- Purpose: the point where the station's earth conductor is bolted to a transformer tank.
- Place: the flat rear wall of the tank's pan, 4 mm mild steel, 60 above the pan's underside. Cooling fins overhang it, starting 125 above its axis.
- Conductor: a cable lug for M12, held between two washers (24 across, 2.5 thick) by a nut 10.8 high.
- Current: an earth fault can send 11.4 kA through the joint for half a second.
- The tank is painted all over after this part is on. The contact face must still conduct, and must do so after decades of rain without upkeep.
- The lug must sit clear of the joint between this part and the tank.
- One on each transformer, 400 a year.

Fault current should enter the tank through a broad face, not along a thread.

- **Boss 30 across, 15 high:** the lug's washer presses on its end with 320 mm², so the current enters at 36 A/mm², which warms the steel there by some 120 K in half a second. Along the M12 thread, with 84 mm², it would be 136 A/mm², and stainless steel would melt.
- **Height:** 15 lifts the lug above the weld bead round the boss's foot.
- **M12 shank, 30 long:** two washers and the nut take 15.8, which leaves 14.2 for the lug and the thread's end.
- **Stainless 304:** it needs no paint, so the boss's end and the thread are masked while the tank is painted; unmasked, they would be coated too, and the paint would insulate the lug. The masked contact face stays bright metal and does not rust. It can be welded to the mild steel pan with a suitable filler.
- **Turned from bar:** boss and shank are one piece, with no joint between them for the current to cross. The edges are chamfered, 1 on the boss and 1.2 at the tip.

CAD program (CadQuery, mm):

```python
"""Earth stud."""

import cadquery as cq

EARTH_BOSS_D = 30
EARTH_BOSS_H = 15
EARTH_STUD_L = 30
EARTH_THREAD_D = 12

result = (
    cq.Workplane("XY")
    .circle(EARTH_BOSS_D / 2)
    .extrude(EARTH_BOSS_H)
    .faces(">Z")
    .edges()
    .chamfer(1)
    .faces(">Z")
    .workplane()
    .circle(EARTH_THREAD_D / 2)
    .extrude(EARTH_STUD_L)
    .faces(">Z")
    .edges()
    .chamfer(1.2)
)
```
